The bell cap closes the spinning shell of a drone's outrunner motor and drives the propeller. Heights z are from the motor's mounting face, on the rotor's axis.

- Shaft: 2.99 mm, held by the cap up to its end at z = 29, with a flat above z = 24.8. Its last 0.9 mm taper to 2.39 mm.
- Upper bearing: its inner ring, 4.3 mm outside, ends at z = 19.5. The windings reach z = 19.8.
- Steel ring: bore 26 mm, outside 28 mm, top at z = 22.5. Fourteen magnets, 4.3 mm wide, are glued inside it, with their tops at z = 18; the cap must space them.
- Propeller adapter: sits at z = 24.5, with a 9 mm pocket 6 mm deep and a 2 mm flange. Three M2 x 6 screws on a 16 mm circle hold it.

Peak torque is 0.24 N m, thrust 6.5 N, speed up to 7,990 rpm. Cooling air must leave through the cap. We make 4,000 a year.

Everything here must run true about one axis, so the cap is turned from 6061-T6, then milled for seats and vents.

A 4.2 mm boss touches only the bearing's inner ring and holds the web 0.7 mm above the windings. The web is 4 mm thick, which uses all the thread of the M2 screws. At peak torque each carries 0.24 / 0.008 / 3 = 10 N.

A 6 mm long spigot, 25.96 mm across, centres the steel ring and leaves room for glue. Its skirt has fourteen seats, 4.4 mm wide and 1.5 mm deep, which set the magnets' pitch and height.

The 8.97 mm hub fits the adapter's pocket. Inside it the shaft is pressed into a 2.97 mm bore, down to a flat floor, and an M2.5 grub screw bears on its flat. A 1.5 mm hole above lets a pin knock the shaft out. Three curved vents, 4.5 mm wide, lie between the screws.

The model, in CadQuery:

```python
"""Bell cap."""

import math
import cadquery as cq

MOTOR_D = 28
BEARING_TOP = 19.5
STATOR_Z = 8
STACK = 10
GLUE = 0.04
MAGNETS = 14
MAGNET_WIDTH = 4.3
MAGNET_PLAY = 0.1
RING_BORE = 26
RING_TOP = 22.5
BELL_Z, BELL_RIM, BELL_TOP, BELL_FLAT_D = 20.5, 23.2, 24.5, 21
SKIRT_Z, SKIRT_BORE = 16.5, 23.5  # the cap's skirt carries the flux ring, and its teeth space the magnets
BELL_BOSS_D, HUB_D, HUB_TOP, HUB_PLAY = 4.2, 9, 30, 0.03
VENT_R, VENT_WIDTH, VENT_ARC = 9.1, 4.5, 60  # between the adapter's screws, through cap and adapter alike
SHAFT_SEAT = 2.97
SHAFT_TOP = 29
SEAT_DRILL = 2.8
SEAT_RUN_OUT = 0.5
KNOCK_OUT_D = 1.5
GRUB_Z = 26.75
LEAD_IN = 0.3
ADAPTER_PCD = 16
ADAPTER_SCREWS = 3
MAGNET_TOP = STATOR_Z + STACK


def polar(radius, angle):
    return radius * math.cos(math.radians(angle)), radius * math.sin(math.radians(angle))


ADAPTER_HOLES = [polar(ADAPTER_PCD / 2, k * 360 / ADAPTER_SCREWS) for k in range(ADAPTER_SCREWS)]


def vent():
    middle = 360 / ADAPTER_SCREWS / 2
    start, end = middle - VENT_ARC / 2, middle + VENT_ARC / 2
    inner, outer = VENT_R - VENT_WIDTH / 2, VENT_R + VENT_WIDTH / 2
    return (
        cq.Workplane("XY")
        .moveTo(*polar(inner, start))
        .threePointArc(polar(inner, middle), polar(inner, end))
        .tangentArcPoint(polar(outer, end), relative=False)
        .threePointArc(polar(outer, middle), polar(outer, start))
        .tangentArcPoint(polar(inner, start), relative=False)
        .close()
        .extrude(HUB_TOP)
    )


r, spigot, skirt, hub, boss = MOTOR_D / 2, (RING_BORE - GLUE) / 2, SKIRT_BORE / 2, (HUB_D - HUB_PLAY) / 2, BELL_BOSS_D / 2
seat, reamed, c = SHAFT_SEAT / 2, SHAFT_TOP - SEAT_RUN_OUT, LEAD_IN
cap = (
    cq.Workplane("XZ")
    .polyline([
        (seat + c, BEARING_TOP), (boss, BEARING_TOP), (boss, BELL_Z), (skirt, BELL_Z), (skirt, SKIRT_Z), (spigot - c, SKIRT_Z), (spigot, SKIRT_Z + c),
        (spigot, RING_TOP), (r, RING_TOP), (r, BELL_RIM), (BELL_FLAT_D / 2, BELL_TOP), (hub, BELL_TOP), (hub, HUB_TOP - c), (hub - c, HUB_TOP),
        (KNOCK_OUT_D / 2, HUB_TOP), (KNOCK_OUT_D / 2, SHAFT_TOP), (SEAT_DRILL / 2, SHAFT_TOP), (SEAT_DRILL / 2, reamed), (seat, reamed),
        (seat, BEARING_TOP + c),
    ])
    .close()
    .revolve(360, (0, 0, 0), (0, 1, 0))
)

# a seat for each magnet
cap = cap.cut(
    cq.Workplane("XY", origin=(0, 0, SKIRT_Z))
    .polarArray(spigot, 0, 360, MAGNETS)
    .rect(MAGNET_WIDTH, MAGNET_WIDTH + MAGNET_PLAY)
    .extrude(MAGNET_TOP - SKIRT_Z)
)

for k in range(ADAPTER_SCREWS):
    cap = cap.cut(vent().rotate((0, 0, 0), (0, 0, 1), k * 360 / ADAPTER_SCREWS))

cap = cap.cut(cq.Workplane("XY").pushPoints(ADAPTER_HOLES).circle(2 / 2).extrude(HUB_TOP))  # M2
cap = cap.cut(cq.Workplane("YZ", origin=(0, 0, GRUB_Z)).circle(2.5 / 2).extrude(-HUB_D))  # M2.5

result = cap
```
